- Job: close one of two equal openings in the back of an electrical cabinet, and let warm air out.
- Datum: the centre of the screw pattern.
- It lies on upright flanges, 25 mm wide, whose inner edges are 230 mm left and right of the datum. They hold M4 nuts at 241 mm left and right, at heights -270, 0 and +270 mm.
- Room: 510 mm wide, 300 mm up and 300 mm down from the datum, 10 mm outward.
- Vent area: at least 30 cm², with no gap over 6 mm and nothing open upward, because of dust and drips.
- It must not drum or bulge when leaned on by hand.
- Mains parts lie behind it, so it comes off only with a tool.
- No dies may be made for it; 600 are needed a year.

A flat sheet is the cheapest cover, but 1 mm steel across a 460 mm opening would drum. Folded edges would stiffen only the rim. Four beads, 3 mm high and 426 mm long at the foot, run across the span instead. They end 17 mm short of the flanges, so the edges still lie flat.

The vents are twelve hoods, 80 x 12 mm and 5 mm high, near the top where warm air gathers. They open downward. Each leaves a gap 4 mm high, about 3 cm², so together they give some 35 cm².

Beads and hoods are common shapes for which a punch press has stock tools, so DC01 sheet is finished in one clamping, without bends, and then powder coated. At 506 x 599 mm it stays inside its room on every side. Six 4.5 mm holes take the M4 screws. The coat insulates, and a loose mains wire could make the cover live, so a toothed washer under each screw head cuts through to the steel and earths it through screw and nut.

CAD program (FreeCAD, mm):

```python
"""Rear cover, drawn lying on its inner face: once fitted, y points up and z outward."""

import FreeCAD as App
import Part
from FreeCAD import Vector

LOUVRE_L, LOUVRE_W, LOUVRE_H = 80, 12, 5
LOUVRE_PITCH = 22
COVER_W, COVER_H, COVER_T, COVER_X = 506, 599, 1, 241  # rear covers and their screws
BEAD_L, BEAD_W, BEAD_H, BEAD_R, BEAD_Y = 420, 8, 3, 3, (-255, -85, 85, 255)
COVER_HOLES = [(s * COVER_X, z) for z in (-270, 0, 270) for s in (-1, 1)]
COVER_LOUVRES = [(x, 130 + k * LOUVRE_PITCH) for x in (-110, 0, 110) for k in range(4)]
CLEAR = {3: 3.4, 4: 4.5, 5: 5.5, 6: 6.6, 8: 9, 10: 11, 12: 13.5}


def rounded_rectangle(w, h, r, z):
    """Centred rectangular wire with corner radius r at height z."""
    x, y = w / 2, h / 2
    up = Vector(0, 0, 1)
    return Part.Wire([
        Part.makeLine(Vector(r - x, -y, z), Vector(x - r, -y, z)),
        Part.makeCircle(r, Vector(x - r, r - y, z), up, 270, 360),
        Part.makeLine(Vector(x, r - y, z), Vector(x, y - r, z)),
        Part.makeCircle(r, Vector(x - r, y - r, z), up, 0, 90),
        Part.makeLine(Vector(x - r, y, z), Vector(r - x, y, z)),
        Part.makeCircle(r, Vector(r - x, y - r, z), up, 90, 180),
        Part.makeLine(Vector(-x, y - r, z), Vector(-x, r - y, z)),
        Part.makeCircle(r, Vector(r - x, r - y, z), up, 180, 270),
    ])


def prism(points, direction):
    """Extrudes a closed polygon."""
    points = [Vector(*p) for p in points]
    return Part.Face(Part.makePolygon(points + points[:1])).extrude(direction)


def pressed(sheet, form, at, t):
    """Raises a form from the outer face of a sheet of thickness t."""
    sheet = sheet.multiFuse([form.translated(Vector(x, y, t)) for x, y in at]).removeSplitter()
    return sheet.cut([form.translated(Vector(x, y, 0)) for x, y in at])


def louvre():
    """Hood pressed out of the outer face, open toward -y."""
    l, w, h = LOUVRE_L / 2, LOUVRE_W / 2, LOUVRE_H
    side = prism([(-l, -w, 0), (-l, w, 0), (-l, -w, h)], Vector(2 * l, 0, 0))
    front = prism([(-l, -w, 0), (l, -w, 0), (l - h, -w, h), (h - l, -w, h)], Vector(0, 2 * w, 0))
    return side.common(front)


bead = Part.makeLoft([
    rounded_rectangle(BEAD_L + 2 * BEAD_H, BEAD_W + 2 * BEAD_H, BEAD_R + BEAD_H, 0),
    rounded_rectangle(BEAD_L, BEAD_W, BEAD_R, BEAD_H),
], True, True)

cover = Part.makeBox(COVER_W, COVER_H, COVER_T, Vector(-COVER_W / 2, -COVER_H / 2, 0))
cover = cover.cut([Part.makeCylinder(CLEAR[4] / 2, COVER_T + 2, Vector(x, y, -1)) for x, y in COVER_HOLES])
cover = pressed(cover, bead, [(0, y) for y in BEAD_Y], COVER_T)
cover = pressed(cover, louvre(), COVER_LOUVRES, COVER_T)

result = cover.removeSplitter()
Part.show(result)
```
